This part joins a crawler's wheel rim to its axle; 800 are needed each year. Measure from the axle's shoulder, outward.

1. Axle: 11.98 mm across and 28.5 mm long, with a 4 x 4 x 25 parallel key at 1.5 to 26.5 mm. An M5 end screw with a 15 mm washer pulls the hub against the shoulder.
2. Rim: a 24 mm bore in a web that lies from 2 to 10 mm, with five M5 threads on a 44 mm circle, open to the outer side.
3. Drive torque reaches 16 N m. The tyre's radius is 100 mm, and it can scrub sideways with 103 N.
4. Nothing, the screw head included, may stand out past the wheel's outer face at 41 mm.
5. Worn rims are changed in the workshop while the hub is kept. It works in wet sewage.

The key sets the length. Its straight 21 mm bears 1.5 mm high in the hub, so 16 N m gives 2,670 N / 31.5 mm² = 85 MPa. The hub is kept when rims wear out, so I make that keyway in steel. Wet sewage makes it stainless 303, turned in two chuckings, then drilled and broached.

The hub is 29 mm long, 0.5 mm more than the axle, so the washer clamps it. With the washer and a 5 mm screw head it ends at 35 mm, inside the wheel. The 24 mm barrel leaves 3.9 mm of wall over the keyway's corners.

A 23.97 mm spigot centres the rim. A flange 58 mm across and 5 mm thick lies on the web's outer face and takes five M5 screws, so a worn rim comes off and the hub stays in use.

The model, in OpenSCAD:

```openscad
// Wheel hub. z is 0 in the wheel's inner face.

$fn = 96;
eps = 0.01;

WHEEL_X = 69;
RIM_WEB = 10;
HUB_PCD = 44;
KEY_DEPTH = 1.8;  // DIN 6885: in the hub
HUB_X = 69;
AXLE_END = 97.5;
HUB_KEY = 4;
HUB_SEAT = 12;
CLEARANCE = 5.5;

nose = HUB_X - WHEEL_X;
end = AXLE_END + 0.5 - WHEEL_X;

function corner(p) = [p[0] / 2, p[1]];

function toward(a, b, size) = a + (b - a) * size / norm(b - a);

// Corner points; a third figure breaks that corner by so much.
function chamfered(points) =
    let (n = len(points))
    [for (k = [0 : n - 1])
        let (p = points[k], c = corner(p))
        each len(p) == 3
            ? [for (other = [points[(k + n - 1) % n], points[(k + 1) % n]])
                toward(c, corner(other), p[2])]
            : [c]];

// Half the section of a round piece, from [diameter, z] or [diameter, z, chamfer].
module half_section(points) {
    polygon(chamfered(points));
}

module ring_of(count, diameter, start = 0) {
    for (k = [0 : count - 1])
        rotate([0, 0, start + 360 * k / count])
            translate([diameter / 2, 0, 0])
                children();
}

// The broached keyway for that key, on the +x side of a bore.
module keyway(width, bore, z0, z1) {
    translate([0, -width / 2, z0 - eps])
        cube([bore / 2 + KEY_DEPTH, width, z1 - z0 + 2 * eps]);
}

difference() {
    rotate_extrude()
        half_section([
            [HUB_SEAT, nose, 0.3],
            [23.97, nose, 0.5],
            [23.97, RIM_WEB],
            [58, RIM_WEB, 0.5],
            [58, RIM_WEB + 5, 1],
            [24, RIM_WEB + 5],
            [24, end, 1],
            [HUB_SEAT, end, 0.3]
        ]);

    ring_of(5, HUB_PCD, 36)
        translate([0, 0, RIM_WEB - eps])
            cylinder(d = CLEARANCE, h = 5 + 2 * eps);

    keyway(HUB_KEY, HUB_SEAT, nose, end);
}
```
